- Bracket that hinges a drive wheel's swing arm under the floor of a robot vacuum. The same piece serves left and right, 400,000 a year.
- Datum: x forward from the wheel's axle, z up from the ground, y from the bracket's middle.
- Hinge: a 5 mm steel pin along y at x 54, z 30. It turns with the arm through 32 degrees. Its head bears on one side at y 12 and the arm runs past the other at y 12.2.
- Mounting: the floor's underside is at z 22 and begins at x 69.4. Two 2.9 mm screws enter it from below at x 76.5, y 4.5 either side.
- Worst load, through the pin: 66 N up at the middle, and 74 N rearward acting about 26 mm outboard of it.
- Room: a cover lies below at z 16, and rises to z 19 under the outboard front corner. The tyre sweeps to within 14.9 mm of the pin on its rear side.
- Road dust and splashes.

The rearward load acts outside the bracket, so it twists the pin. Two cheeks set as far apart as the width allows answer that best. They are 3 mm thick with their middles 21 mm apart, and the outer one takes about 130 N. On a 5 mm pin that is 130 / (3 x 5) = 9 MPa, which suits PA6-GF30 without a metal bush. The bores are 5.2 mm, so the pin turns freely.

A front wall joins the cheeks, and all three stand on a 2.2 mm foot that runs forward under the floor to the two screws. The hinge hangs about 15 mm behind the floor's edge, so the foot bends there. Three ribs, 2.4 mm deep, stiffen it from below and end at z 17.4, clear of the cover.

The piece is symmetrical about its middle, so one mould serves both sides. A side pin in the tool forms the bore in each cheek.

CAD program (FreeCAD, mm):

```python
"""Pivot block. Two cheeks on a foot that is screwed under the floor; y = 0 is its middle."""

from math import radians, tan

import FreeCAD as App
import Part
from FreeCAD import Vector

WALL = 2.2
DRAFT = 0.6
COVE = WALL / 2
CLEAR = 3.2
SIDES = (-1, 1)  # right, left
FLOOR_Z = 22
PIVOT = (54, 30)
BLOCK_W = 24
BLOCK_SCREW_X = 76.5
BLOCK_SCREW_PITCH = 9


def prism(x0, x1, w, start, end, draft_x=DRAFT, draft_y=DRAFT):
    """A block from x0 to x1 and w to each side of y = 0; it narrows by the drafts from start to end."""
    in_x, in_y = ((end - start) * tan(radians(draft)) for draft in (draft_x, draft_y))
    wedge = Part.makeWedge(x0, start, -w, -w + in_y, x0 + in_x, x1, end, w, w - in_y, x1 - in_x)
    return wedge.rotated(Vector(0, 0, 0), Vector(1, 0, 0), 90)


def rounded_prism(x0, x1, w, start, end, r):
    """A drafted block with round upright corners; r is their radius at the start."""
    tip = r - (end - start) * tan(radians(DRAFT))
    parts = [prism(x0 + r, x1 - r, w, start, end, draft_x=0)]
    for cx, cy, turn in ((x1 - r, w - r, 0), (x0 + r, w - r, 90), (x0 + r, r - w, 180), (x1 - r, r - w, 270)):
        at = Vector(cx, cy, start)
        corner = Part.makeCone(r, tip, end - start, at, Vector(0, 0, 1), 90)
        parts.append(corner.rotated(at, Vector(0, 0, 1), turn))
    return prism(x0, x1, w - r, start, end, draft_y=0).multiFuse(parts).removeSplitter()


def profile(corners, y0, y1):
    """A polygon of (x, z) corners, drawn from y0 to y1."""
    points = [Vector(px, y0, pz) for px, pz in corners]
    return Part.Face(Part.makePolygon(points + points[:1])).extrude(Vector(0, y1 - y0, 0))


x, z = PIVOT
half = BLOCK_W / 2
foot, end, top = FLOOR_Z - WALL, BLOCK_SCREW_X + 3, z + 5.5

# foot and cheeks in one, with a cove where the back rises from the foot
slope = tan(radians(DRAFT))
back = 68.6 - 0.5 * slope
bracket = profile(
    [
        (x - 8, foot),
        (end + 2, foot),
        (end + 2, FLOOR_Z),
        (back, FLOOR_Z),
        (back - (top - FLOOR_Z) * slope, top),
        (x - 8, top),
    ],
    -half - 2,
    half + 2,
)
inside = [
    e for e in bracket.Edges
    if abs(e.CenterOfMass.x - back) < 0.01 and abs(e.CenterOfMass.z - FLOOR_Z) < 0.01
]
bracket = bracket.makeFillet(0.7, inside)
bracket = bracket.common(rounded_prism(x - 6, end + 1, half, foot, top, 1))

# room between the cheeks
room = prism(x - 10, 66.4, half - 3, FLOOR_Z, top, -DRAFT, -DRAFT)
room = room.makeFillet(COVE, [e for e in room.Edges if abs(e.CenterOfMass.z - top) > 0.01])
bracket = bracket.cut(room)

ribs = []
for middle, start in ((-10.2, x - 3), (0, 66.8), (10.2, x - 3)):  # ribs stiffen the foot
    corners = [(start, foot), (max(start + 0.5, x + 6), foot - 2.4), (69, foot - 2.4), (end, foot - 0.5), (end, foot)]
    ribs.append(profile(corners, middle - 1.1, middle + 1.1))
bracket = bracket.multiFuse(ribs).removeSplitter()

holes = [Part.makeCylinder(5.2 / 2, BLOCK_W, Vector(x, -half, z), Vector(0, 1, 0))]
for way in SIDES:
    holes.append(Part.makeCylinder(CLEAR / 2, WALL, Vector(BLOCK_SCREW_X, way * BLOCK_SCREW_PITCH / 2, foot)))
bracket = bracket.cut(holes)

result = bracket.removeSplitter()
Part.show(result)
```
